The nose wheel of a two-seat airship steers in an upright tube at the front of the cockpit frame. One cross member holds that tube and passes every wheel load to the frame's sides.

- Spans the 650 mm between two steel uprights, each 50 mm wide fore and aft.
- Datum: the middle of the span, at the member's centre.
- The steering tube, of steel, 65 mm in diameter and vertical, is fixed to the front face at mid-span.
- The wheel's axle lies 390 mm below the datum; the steering axis is 57.5 mm ahead of it.
- Loads at the wheel: 6.8 kN upward together with 2 kN aft.
- Outdoor use, painted.
- One is needed.

The wheel bends this member upward and backward, and twists it too, since both forces act well away from its centre. A closed section handles all three, so I saw a 650 mm length of rectangular tube, 50 × 80 × 2, with the 80 mm upright. The 50 mm matches the uprights, and gives a full weld along each end.

Taking the ends as free to turn, the upward load gives 6.8 kN × 650 / 4 = 1,105 N·m, or 98 MPa. The aft load adds 325 N·m across the narrower side, 37 MPa. The two loads twist it in opposite senses, which leaves 2 × 390 − 6.8 × 57.5 = 389 N·m, half to each end, and shears the 2 mm walls with 13 MPa. Together that is about 140 MPa.

S355 yields at 355 MPa and stays close to that beside its welds, which an aluminium tube would not. The 80 mm face also gives the steering tube a long seam.

The part in FreeCAD (millimetres):

```python
"""Steering beam."""

import FreeCAD as App
import Part
from FreeCAD import Vector

CAGE = ("box", 25, 25, 1.2)
STEERING_BEAM = ("box", 50, 80, 2)
CAGE_X = 337.5

CAGE_HALF = CAGE[1] / 2
CAGE_INSIDE = CAGE_X - CAGE_HALF


def make_steering_beam():
    """Drawn along z from the middle of one end, with its 80 mm side along y."""
    kind, w, h, wall = STEERING_BEAM
    length = 2 * CAGE_INSIDE
    outside = Part.makeBox(w, h, length, Vector(-w / 2, -h / 2, 0))
    inside = Part.makeBox(w - 2 * wall, h - 2 * wall, length + 2, Vector(wall - w / 2, wall - h / 2, -1))
    return outside.cut(inside)


result = make_steering_beam()
Part.show(result)
```
